The tilting head of a table tennis launcher needs a frame that leads 40 mm balls into two wheels and carries the wheel motors. Datum: midway between the wheels, x along the shot, y left, z up.

- Wheels: Ø46, 18 wide, at z ±42.
- Balls arrive with their centre at (−64, 16) and are pushed on with up to 5.7 N.
- Tilt axis at x −64.2, z 25.4, between column walls 53 mm apart. On each side an M4 shoulder screw clamps a friction washer, Ø16 × 1.2, with 130 N.
- A 3 mm stop pin on each side, 21 mm above the tilt axis.
- Motor carrier: lies on the right at y −23.75, held by 2.9 mm screws at x −2, z ±12. Its Ø45 collars are at z ±42.
- A leaf spring bar, 7 mm wide, crosses above the balls at z 39, with 2.2 mm screws at x −49.5, y ±23.5.
- The head weighs about 0.3 kg.

The ball should enter between the wheels nearly centred. It rolls on two rail edges, 13.6 mm apart, which fall 17.5° and end at x −15. There the ball's centre is at x −9.3, 1 mm below the middle. The bottom tyre has just taken hold of it, and the top one is 1 mm away. Between the rails the floor is open, except for a tie whose channel clears the ball by 0.3 mm.

Two cheeks, 3 mm thick and 41.5 mm apart at the floor, guide the ball sideways. They widen upward by 0.55° a side so that the mould opens. The right cheek runs on to x 12 to hold the motor carrier. It is 37 mm high there, to fit the 39 mm between the collars.

ABS takes heat-set M4 inserts well, and these hold the shoulder screws over many adjustments. Raised Ø17 faces round them bear the friction washers and keep the rest of the cheeks off the column. The stop pins press into bosses, and ledges outside the cheeks carry the leaf spring.

The model, in CadQuery:

```python
"""Ball guide. Its origin is midway between the wheels, with x along the shot.
NIP, PIVOT, ENTRY and STOP_PIN_WAY are given in the launcher's upright frame, in which the shot points 6 degrees up."""

import math
import cadquery as cq


def polar(radius, angle, about=(0, 0)):
    return about[0] + radius * math.cos(math.radians(angle)), about[1] + radius * math.sin(math.radians(angle))


def bearing(a, b):
    """The direction from a to b, in degrees."""
    return math.degrees(math.atan2(b[1] - a[1], b[0] - a[0]))


def mirrored(*places):
    return [(x, side * y) for x, y in places for side in (1, -1)]


BALL = 40  # ITTF ball
BASE_WALL = 2.5
CLEAR = 3.3
SMALL_PILOT = 1.7
TIGHT = 0.06
PIN_DRAFT = 0.6
BASE_COVE = BASE_WALL / 2
Z_BALL = 238
NIP = (86.5, 228.5)
ELEVATION = 6
PIVOT, ENTRY, STOP_PIN_R, STOP_PIN_WAY = (20, 247), (21, Z_BALL), 21, 96
GUIDE_HALF, GUIDE_OUT, CHEEK_OUT, BRIDGE_SCREWS = 20.75, 23.75, 25.25, mirrored((-2, 12))
ALONG_X = "YZ"  # x, y, z of this plane are the part's y, z, x
ALONG_Y = "XZ"  # x, y, z of this plane are the part's x, z, -y
HEAD_PIVOT, HEAD_ENTRY = (polar(math.dist(NIP, p), bearing(NIP, p) - ELEVATION) for p in (PIVOT, ENTRY))
HEAD_STOP_PIN = polar(STOP_PIN_R, STOP_PIN_WAY - ELEVATION, HEAD_PIVOT)


def pegs(places, d, z0, z1, draft=0.6):
    """Drafted bosses, or cored holes: d across at z0, narrowing toward z1."""
    length = abs(z1 - z0)
    end_radius = d / 2 - length * math.tan(math.radians(draft))
    peg = cq.Solid.makeCone(d / 2, end_radius, length, dir=cq.Vector(0, 0, z1 - z0))
    return cq.Workplane("XY", origin=(0, 0, z0)).pushPoints(places).eachpoint(lambda loc: peg.moved(loc), True)


def across(places, d, half):
    """Cylinders along y, reaching half to either side."""
    return cq.Workplane(ALONG_Y).pushPoints(places).circle(d / 2).extrude(half, both=True)


GUIDE_TOP, GUIDE_HEEL = [(-56, 41), (-61.5, 50.2), (-66.5, 50.2), (-74, 38)], [(-70, -7.8), (-53, -23.2), (-31, -24.5)]
GUIDE_LEFT = [(-22, 13), *GUIDE_TOP, (-77, 22), *GUIDE_HEEL, (-23, -26), (-8, -20.5), (-7, -14), (-20, -9)]
GUIDE_RIGHT = [(-19, 18.5), (-28, 18), *GUIDE_TOP, (-74.5, 22), (-68.5, 15), *GUIDE_HEEL, (-14, -23.2), (-11, -18.5), (12, -18.5), (12, 18.5)]
RAIL_HALF, RAIL_THICK, RAIL_CHANNEL, RAIL_TIE, RAIL_END, RAMP, RAMP_START = 6.8, 3.6, 1.6, (-54, -33), -15, 17.5, 3
RAMP_TOP = polar(math.sqrt(BALL**2 / 4 - RAIL_HALF**2), -90 - RAMP, polar(RAMP_START, -RAMP, HEAD_ENTRY))
LEAF_BAR, Z_LEAF, LEAF_SCREWS = (-53, -46, -25.8, 25.8), 39, mirrored((-49.5, 23.5))
GUIDE_LEAN, GUIDE_PIP, GUIDE_PIP_END = 0.55, (-37.5, 0), -26
FRICTION_D, STOP_PIN_D = 16, 3


def rail_top(x):
    return RAMP_TOP[1] - (x - RAMP_TOP[0]) * math.tan(math.radians(RAMP))


GUIDE_FLOOR = [RAMP_TOP, (RAIL_END, rail_top(RAIL_END))]


def guide_half(z):
    """Half the room between the guide's walls: 41.5 for the ball, with draft."""
    return GUIDE_HALF + (z + 10) * math.tan(math.radians(GUIDE_LEAN))


def guide_channel():
    points = [(side * guide_half(z), z) for side, z in ((1, -70), (1, 90), (-1, 90), (-1, -70))]
    return cq.Workplane(ALONG_X, origin=(-130, 0, 0)).polyline(points).close().extrude(200)


def floor_section(upper, lower):
    """The strip between two depths under the rails' top."""
    points = [(x, z - upper) for x, z in GUIDE_FLOOR] + [(x, z - lower) for x, z in GUIDE_FLOOR[::-1]]
    return cq.Workplane(ALONG_Y).polyline(points).close()


guide = across([HEAD_PIVOT], FRICTION_D + 1, CHEEK_OUT)  # friction face
guide = guide.union(across([HEAD_STOP_PIN], 7, CHEEK_OUT + 0.7))
for side, outline in (1, GUIDE_RIGHT), (-1, GUIDE_LEFT):
    profile = cq.Sketch().polygon([*outline, outline[0]]).vertices().fillet(1.5)
    wall = cq.Workplane(ALONG_Y, origin=(0, -side * 20, 0)).placeSketch(profile).extrude(side * (GUIDE_OUT - 20))
    rear, front, _, out = LEAF_BAR  # seat of the leaf spring
    seat = (
        cq.Workplane("XY", origin=(0, 0, Z_LEAF - 9))
        .polyline([(rear - 0.1, side * 20), (front + 0.1, side * 20), (front, side * out), (rear, side * out)])
        .close()
        .extrude(9)
    )
    guide = guide.union(wall).union(seat)
guide = guide.cut(pegs(LEAF_SCREWS, SMALL_PILOT, Z_LEAF, Z_LEAF - 7.5, PIN_DRAFT))
guide = guide.cut(guide_channel())

rails = floor_section(0, RAIL_THICK).extrude(21.5, both=True)
rails = rails.cut(floor_section(-1, RAIL_CHANNEL).extrude(RAIL_HALF, both=True))
for start, end in (-80, RAIL_TIE[0]), (RAIL_TIE[1], 0):
    rails = rails.cut(
        cq.Workplane("XY", origin=(start, 0, -30)).box(end - start, 2 * RAIL_HALF, 30, centered=(False, True, False))
    )

guide = guide.union(rails)
guide = (
    guide.edges()
    .filter(
        lambda e: abs(e.Center().z - rail_top(e.Center().x)) < 0.01
        and abs(e.Center().y) > BALL / 2
        and e.Length() > BALL
    )
    .fillet(BASE_COVE)
)
guide = guide.union(pegs([GUIDE_PIP], 4, rail_top(GUIDE_PIP[0]) - RAIL_THICK + 1, GUIDE_PIP_END, 3))  # where the sprue enters
guide = guide.cut(across([HEAD_PIVOT], 5, CHEEK_OUT + 1))  # M4 heat-set inserts
guide = guide.cut(across([HEAD_STOP_PIN], STOP_PIN_D - TIGHT, CHEEK_OUT + 1))
guide = guide.cut(across(BRIDGE_SCREWS, CLEAR, CHEEK_OUT))

result = guide
```
